Our screw feeder, 3.3 kg and vibrating, stands on a machine's deck and is held by one bracket on each side. We need 600 brackets a year, the same for both sides.

On the feeder's side wall there are two M4 threads, 90 mm apart and 16 mm above the deck. In the deck there are two M4 threads, 126 mm apart, 11 mm out from that wall and centred on the same line. The feeder must be adjustable by 3 mm forwards and backwards, to bring its pick-up point under the robot's bit.

A table carriage runs past, 18 mm out from the feeder's wall and 6 mm above the deck. Nothing may stand in its way, screw heads and washers included. Below it the deck is free to 28 mm out. Along the feeder there is room for 170 mm.

Two faces at right angles with a pair of holes in each call for a bent angle. I cut it by laser from 1.5 mm DC01 and fold it once, then powder-coat it. It is symmetrical end to end, so one part serves both sides.

The foot is 18 mm wide, so it ends in line with the carriage's edge. With a 0.8 mm washer and a 2.2 mm button head, its stack is 4.5 mm high, below the 6 mm limit. The upright leg is 22 mm high and stays close to the feeder's wall, well inside 18 mm.

The adjustment is in the foot: its slots are 4.5 mm wide and 10.5 mm long, so an M4 screw allows 3 mm each way. The holes in the leg are plain 4.5 mm, so feeder and brackets move as one. At 150 mm long, the bracket leaves 6.75 mm of metal beyond each slot.

The part in CadQuery (millimetres):

```python
"""Presenter bracket. Its slots bring the pick point under the bit."""

import cadquery as cq

THIN = 1.5
BAR_YS = (135, 280, 420)
PRESENTER = (120, 192, 150)
ANGLE, ANGLE_Y, ANGLE_SCREWS = (18, 150, 22), 343, [(-45, 16), (45, 16)]
POST_X = 71
ADJUST = 3
CLEAR = {3: 3.4, 4: 4.5, 5: 5.5, 6: 6.6}


def folded(foot, height, t, width):
    """Sheet folded at an inner radius of t."""
    return (
        cq.Workplane("XZ")
        .moveTo(0, height)
        .lineTo(0, 2 * t)
        .tangentArcPoint((2 * t, 0), relative=False)
        .lineTo(foot, 0)
        .lineTo(foot, t)
        .lineTo(2 * t, t)
        .tangentArcPoint((t, 2 * t), relative=False)
        .lineTo(t, height)
        .close()
        .extrude(width / 2, both=True)
    )


ANGLE_PITCH = 2 * (ANGLE_Y - BAR_YS[1])

foot, length, height = ANGLE
screws = cq.Workplane("YZ").pushPoints(ANGLE_SCREWS).circle(CLEAR[4] / 2).extrude(THIN)
slots = (
    cq.Workplane("XY")
    .pushPoints([(POST_X - PRESENTER[0] / 2, y) for y in (-ANGLE_PITCH / 2, ANGLE_PITCH / 2)])
    .rect(CLEAR[4], CLEAR[4] + 2 * ADJUST)
    .extrude(THIN)
    .edges("|Z")
    .fillet(2.2)
)
bracket = folded(foot, height, THIN, length).cut(screws).cut(slots)

result = bracket
```
